This shaft takes a belt pulley's torque to a gear rack that moves a router's axis. 120 are needed a year.

Datum: the lower bearing's face toward the rack; positive is toward the pulley.

- Rack: module 2, 20 degrees, 24 mm wide, from -7.4 to -31.4, where a wall begins. Its pitch line is 20 mm from the shaft's axis. Backlash about 0.03 mm.
- Bearings: 20 mm bore, at 0 to 12 and 36 to 48, with a spacer between.
- Pulley hub: 20 mm bore, from 48 to 76, with a 6 x 6 x 20 key; a washer and M8 screw hold its end.
- Peak torque 33 N m, with 1.76 kN on the teeth; belt pull 500 N at 68.5. Speed 480 rpm, often reversing.
- The assembled drive drops through a 60 mm hole.
- Wood dust reaches the teeth.

A pitch radius of 20 mm at module 2 means 20 teeth. The pinion is cut on the shaft itself, which saves a second keyed joint. Its 44 mm tip circle passes the 60 mm hole, and its teeth end 3 mm short of the wall.

The blank is turned from C45, then hobbed. Only the teeth are induction hardened, against wear in the dust. The journal is ground afterwards, as hardening may distort it; at 20.01 mm it grips the bearings' rings.

A 26 mm collar behind the pinion stops the lower bearing. Bending at that bearing's middle is 1760 x 23.9 = 42 N m, or 54 MPa on a 20 mm shaft, which C45 carries easily.

The keyway is 3.5 mm deep. With 14 mm of straight key, the torque presses on it with 3300 / (14 x 3.5) = 67 MPa. The shaft ends at 75.5, half a millimetre inside the hub, so the washer clamps the pulley and not the shaft.

The part in build123d (millimetres):

```python
"""Pinion shaft. z = 0 is the drive's mounting face, 30 from the brief's datum toward the pulley."""

import math
from build123d import *

LAND = 3
RAIL_25 = (23, 22, 6, 9, 36, 5.5)  # HGR25 with HGW25CA blocks
MODULE = 2
PINION_TEETH = 20
PRESSURE_ANGLE = 20
BACKLASH = 0.03
RACK_W = 24
PINION_R, RACK_PITCH = MODULE * PINION_TEETH / 2, math.pi * MODULE
PLATE_T = 25.4
DRIVE_OUT = RAIL_25[4] + PLATE_T  # from the rack's seat to the drive's mounting face
PINION_Z = LAND - DRIVE_OUT
BEARING_BORE = 20
BEARING_Z = (-30, 6)
PRESS = 0.01  # k5 journal
JOURNAL_D = BEARING_BORE + PRESS
INNER_LAND_D = 26
SHAFT_END = 45.5
SHAFT_TAP = 20
KEY_L = 20
PULLEY_KEY = (6, 6.5, 33)
KEY_W = PULLEY_KEY[0]
THREADS = {3: (0.5, 2.5, 3.4, 6.5), 4: (0.7, 3.3, 4.5, 8), 5: (0.8, 4.2, 5.5, 10), 6: (1, 5, 6.6, 11), 8: (1.25, 6.8, 9, 15), 10: (1.5, 8.5, 11, 18)}
LEAD_IN = 0.5
X = Vector(1, 0, 0)
Z = Vector(0, 0, 1)
BELOW = (Align.CENTER, Align.CENTER, Align.MAX)


def facing(point, way):
    return Location(Plane(origin=point, z_dir=way))


def drill(points, way, d, depth):
    """Holes into the face that looks along way; a thread that runs through has its major diameter."""
    with Locations(*[facing(point, way) for point in points]):
        Cylinder(d / 2, depth, align=BELOW, mode=Mode.SUBTRACT)


def tap(points, way, m, depth):
    """Blind threads, drilled three pitches deeper."""
    drill(points, way, m, depth)
    drill(points, way, THREADS[m][1], depth + 3 * THREADS[m][0])


def outline(plane, corners, radius=0):
    """A sketch through corners, all rounded by radius."""
    with BuildSketch(plane) as sketch:
        Polygon(*corners, align=None)
        if radius:
            fillet(sketch.vertices(), radius)
    return sketch.sketch


def turned(corners):
    """Revolves (radius, z) corners about z."""
    revolve(outline(Plane.XZ, corners), Axis.Z)


def key_outline(width, seat, middle):
    with BuildSketch(Plane.YZ.offset(seat)) as sketch:
        with Locations((0, middle)):
            SlotOverall(KEY_L, width, rotation=90)
    return sketch.sketch


def pinion_section():
    """Involute teeth, the first on +x."""
    angle = math.radians(PRESSURE_ANGLE)
    base, root, tip = PINION_R * math.cos(angle), PINION_R - 1.25 * MODULE, PINION_R + MODULE
    involute = lambda a: math.tan(a) - a
    half = lambda r: (RACK_PITCH / 2 - BACKLASH) / (2 * PINION_R) + involute(angle) - involute(math.acos(min(base / r, 1)))
    polar = lambda r, a: (r * math.cos(a), r * math.sin(a))
    step = 2 * math.pi / PINION_TEETH
    with BuildSketch(Plane.XY.offset(PINION_Z)) as sketch:
        with BuildLine():
            for a in (k * step for k in range(PINION_TEETH)):
                for hand in (-1, 1):
                    Line(polar(root, a + hand * half(base)), polar(base, a + hand * half(base)))
                    ThreePointArc(*[polar(r, a + hand * half(r)) for r in (base, PINION_R, tip)])
                ThreePointArc(polar(tip, a - half(tip)), polar(tip, a), polar(tip, a + half(tip)))
                ThreePointArc(polar(root, a + half(base)), polar(root, a + step / 2), polar(root, a + step - half(base)))
        make_face()
    return sketch.sketch


def shaft_profile():
    """From the pinion's back to the shaft's end."""
    journal, land = JOURNAL_D / 2, INNER_LAND_D / 2
    return [(land, PINION_Z + RACK_W), (land, BEARING_Z[0]), (journal, BEARING_Z[0]), (journal, SHAFT_END - 2 * LEAD_IN), (journal - 2 * LEAD_IN, SHAFT_END)]


with BuildPart() as part:
    extrude(pinion_section(), RACK_W, dir=Z)
    turned([(0, PINION_Z + RACK_W), *shaft_profile(), (0, SHAFT_END)])
    extrude(key_outline(*PULLEY_KEY), KEY_W, dir=X, mode=Mode.SUBTRACT)
    tap([(0, 0, SHAFT_END)], Z, 8, SHAFT_TAP)

result = part.part
```
